Inside a mains supply, a live circuit board lies in an earthed steel tray. Live screw heads under the board come within 1.6 of the floor and a live heat sink within 1.45 of the left wall. An insulating layer is needed between them.

Millimetres: x from the centreline, y back from the front face, z up from the tray's floor.
- Tray: inner wall faces x ±38.45, up to z 37. The left wall starts at y 30.2, the right one at y 76. Ahead of that the right side has only a low wall, inner face x 39.25, up to z 12, and a moving latch spring, which ends at y 69.
- Board to be insulated: from y 5 to 229, but only from y 30 where x is above 2. A fan starts at y 231.
- Earth terminal: (24, 12), on bare steel.
- Standoffs, 4.2 across: (-31.5, 10), (31.5, 36), (-32.5, 37), (32.5, 111), (-31.5, 159), (31.5, 209).
- Thread collars, 4 across, stand 1.1 in from the walls at z 31.5: left y 54 and 188, right y 100.
- The cover's inside is at z 38.2.
- Yearly need: 100,000.

The gaps are too small for mains in air alone, and a moulded tray would use them up. A film does not: flame-retardant polycarbonate, 0.4 thick and self-adhesive, leaves 1.2 under the screw heads. It is cut with a steel-rule die and its walls are folded warm over a form.

One piece covers the floor and both walls, so there is no seam at the lower corners, where live parts are close. The walls rise to z 37.6, 0.6 above the steel, to cover its raw edge. The left one starts with the tray's wall at y 30.2, the right one at y 70.5, behind the latch spring. The first 5.5 of the right one stand free, ahead of the tray's full wall.

The floor begins 2 ahead of the board. At the front right it is cut away up to y 28, because the earth terminal must sit on bare steel.

Holes of 5.5 clear the six standoffs, which also locate the film as it is stuck down. Three more clear the thread collars in the walls.

The model, in FreeCAD:

```python
"""Liner."""

import math

import FreeCAD as App
import Part
from FreeCAD import Vector

WIDTH = 82.5
SHEET = 1
COVER_T = 0.8
HALF = WIDTH / 2
CASE_X = HALF - SHEET  # outside of the cover
WALL_X = CASE_X - COVER_T  # outside of the tray's walls
FLOOR_X = 36.8
LEFT_WALL_Y = 30.2
SKIRT_SCREWS = [(-1, 54, 32.5), (-1, 188, 32.5), (1, 100, 32.5), (1, 245, 32.5)]
STANDOFFS = [(-31.5, 10), (31.5, 36), (-32.5, 37), (32.5, 111), (-31.5, 159), (31.5, 209), (18, 246)]
LEAF_Y = (2.5, 69)
BOARD_Y = (5, 229, 258)
BOARD_STEP = (2, 30)
LINER_T, LINER_R, LINER_Z, LINER_LAP, LINER_HOLE, LINER_WALLS = 0.4, 0.8, 37.6, 2, 5.5, ((-1, LEFT_WALL_Y), (1, LEAF_Y[1] + 1.5))


def folded(side, x, y, z, t, r):
    """Section of a sheet that turns up from the floor into a side wall, with its outside at x."""
    bend = r + t

    def point(px, pz):
        return Vector(side * px, y, pz)

    def arc(start, radius, end):
        middle = point(x - bend + radius * math.sqrt(0.5), bend - radius * math.sqrt(0.5))
        return Part.Arc(start, middle, end).toShape()

    a, b = point(FLOOR_X, 0), point(x - bend, 0)
    c, d = point(x, bend), point(x, z)
    e, f = point(x - t, z), point(x - t, bend)
    g, h = point(x - bend, t), point(FLOOR_X, t)
    return Part.Face(Part.Wire([
        Part.LineSegment(a, b).toShape(),
        arc(b, bend, c),
        Part.LineSegment(c, d).toShape(),
        Part.LineSegment(d, e).toShape(),
        Part.LineSegment(e, f).toShape(),
        arc(f, r, g),
        Part.LineSegment(g, h).toShape(),
        Part.LineSegment(h, a).toShape(),
    ]))


x = WALL_X - SHEET
y0, y1 = BOARD_Y[0] - LINER_LAP, BOARD_Y[1]
step_x, step_y = BOARD_STEP[0] + LINER_LAP, BOARD_STEP[1] - LINER_LAP

outline = [(-FLOOR_X, y0), (step_x, y0), (step_x, step_y), (FLOOR_X, step_y), (FLOOR_X, y1), (-FLOOR_X, y1), (-FLOOR_X, y0)]
liner = Part.Face(Part.makePolygon([Vector(px, py, 0) for px, py in outline])).extrude(Vector(0, 0, LINER_T))
for side, y in LINER_WALLS:
    liner = liner.fuse(folded(side, x, y, LINER_Z, LINER_T, LINER_R).extrude(Vector(0, y1 - y, 0)))

for px, py in STANDOFFS[:-1]:
    liner = liner.cut(Part.makeCylinder(LINER_HOLE / 2, 2 * LINER_T, Vector(px, py, -LINER_T)))
for side, y, z in SKIRT_SCREWS:
    liner = liner.cut(
        Part.makeCylinder(LINER_HOLE / 2, 2 * LINER_T, Vector(side * x - LINER_T, y, z - SHEET), Vector(1, 0, 0))
    )

result = liner.removeSplitter()
Part.show(result)
```
